This gear takes up to 0.21 N m from a 23-tooth pinion of module 0.3, on an axis 13.2 mm away, and hands it to a 14-tooth pinion, module 0.4, profile shift 0.4, on its own axis. Heights count from the gearbox deck: the driving teeth reach from z -0.1 to 3.6, a motor pinion under the gear ends at z 0.4, a fixed tower 8.8 mm across fills the gear's axis up to z 8.7, a shim 6 mm across and 0.3 mm thick lies on it, and the pinion to be driven starts at z 9.0 with a toothed stub, 5.7 mm across and 1.9 mm long. Beside it, on the driving pinion's axis, another pinion of 12.6 mm diameter turns from z 4.0 upward. It runs at about 400 rpm in grease, 12,000 a year.

The tower stands where a hub would be, so the gear becomes a wheel at the bottom of a hollow drum. The centre distance gives 65 teeth and a diameter of 20.1 mm. The wheel is 2.1 mm thick and runs between the motor pinion below and the large pinion above.

The drum is squeezed from both sides. Its 9.8 mm bore clears the tower by 0.5 mm, and its 13 mm outside clears the large pinion by 13.2 - 6.3 - 6.5 = 0.4 mm. That leaves a wall of 1.6 mm.

A roof 1.7 mm thick closes the drum and has a broached, toothed hole for the stub, so the torque passes through teeth. The stub stands 0.2 mm out below, which keeps the roof off the tower's shim.

The piece is turned from 42CrMo4 bar that is already heat-treated, then broached and hobbed. Hardening it afterwards would distort the thin drum and its hole.

The part in build123d (millimetres):

```python
"""Second gear. Here z 0 is the wheel's underside, 0.8 mm above the gearbox deck."""

import math
from collections import namedtuple
from build123d import *

BACKLASH, CLOSE_BACKLASH = 0.03, 0.02  # taken off each gear's tooth; the less off the 14-tooth pinion's
Gear = namedtuple("Gear", "module teeth shift backlash angle", defaults=(0, BACKLASH, 20))
WHEEL_2 = Gear(0.3, 65)
PINION_2 = Gear(0.4, 14, 0.4, CLOSE_BACKLASH)


def tip_d(gear):
    return gear.module * (gear.teeth + 2 + 2 * gear.shift)


STUB_PRESS, STUB_PLAY = 0.03, 0.02  # a stub of shortened teeth in its wheel: on the diameter, on flanks and roots
GEAR_EDGE = 0.15
STUB_2_D = 5.7
WHEEL_2_T = 2.1
DRUM_D, DRUM_H, DRUM_EDGE = 13, 10.1, 0.5
DRUM_BORE, DRUM_TOP = 9.8, 1.7


def polar(radius, angle):
    return radius * math.cos(angle), radius * math.sin(angle)


def toothed(gear, outside=None, play=0):
    """Involute teeth, the first on +x; outside shortens them, and play is added on flanks and roots."""
    pressure = math.radians(gear.angle)
    pitch = gear.module * gear.teeth / 2
    base, tip = pitch * math.cos(pressure), (outside or tip_d(gear)) / 2
    root = pitch - gear.module * (1.25 - gear.shift) + play
    thick = gear.module * (math.pi / 2 + 2 * gear.shift * math.tan(pressure)) - gear.backlash + 2 * play

    def half(radius):
        roll = math.acos(min(base / radius, 1))
        return thick / (2 * pitch) + math.tan(pressure) - pressure - math.tan(roll) + roll

    radii = (root, (root + tip) / 2, tip)
    step = 2 * math.pi / gear.teeth
    with BuildSketch() as outline:
        with BuildLine():
            for k in range(gear.teeth):
                rise = [polar(r, k * step - half(r)) for r in radii]
                fall = [polar(r, k * step + half(r)) for r in radii]
                ThreePointArc(*rise)
                ThreePointArc(rise[-1], polar(tip, k * step), fall[-1])
                ThreePointArc(*fall)
                ThreePointArc(fall[0], polar(root, (k + 0.5) * step), polar(root, (k + 1) * step - half(root)))
        make_face()
    return outline.sketch


def stub_hole(pinion, stub_d):
    """The broached hole that takes a pinion's stub."""
    return toothed(pinion, stub_d - STUB_PRESS, STUB_PLAY)


def turned(outline):
    """A half section of (diameter, z) corners, to revolve about z."""
    with BuildSketch(Plane.XZ) as section:
        Polygon(*[(d / 2, z) for d, z in outline], align=None)
    return section.sketch


def wheel_outline(gear, thickness):
    d, e = tip_d(gear), GEAR_EDGE
    return [(d - 2 * e, 0), (d, e), (d, thickness - e), (d - 2 * e, thickness)]


def drum_outline():
    return [(DRUM_D, WHEEL_2_T), (DRUM_D, DRUM_H - DRUM_EDGE), (DRUM_D - 2 * DRUM_EDGE, DRUM_H)]


def wheel(gear, outline, hole):
    section, teeth, height = turned(outline), toothed(gear, tip_d(gear) + 0.1), max(z for d, z in outline)
    with BuildPart() as part:
        revolve(section, Axis.Z)
        extrude(teeth, amount=height, dir=(0, 0, 1), mode=Mode.INTERSECT)
        extrude(hole, amount=height, dir=(0, 0, 1), mode=Mode.SUBTRACT)
    return part.part


hollow = [(0, DRUM_H - DRUM_TOP), (DRUM_BORE, DRUM_H - DRUM_TOP), (DRUM_BORE, 0)]

result = wheel(WHEEL_2, [*hollow, *wheel_outline(WHEEL_2, WHEEL_2_T), *drum_outline(), (0, DRUM_H)], stub_hole(PINION_2, STUB_2_D))
```
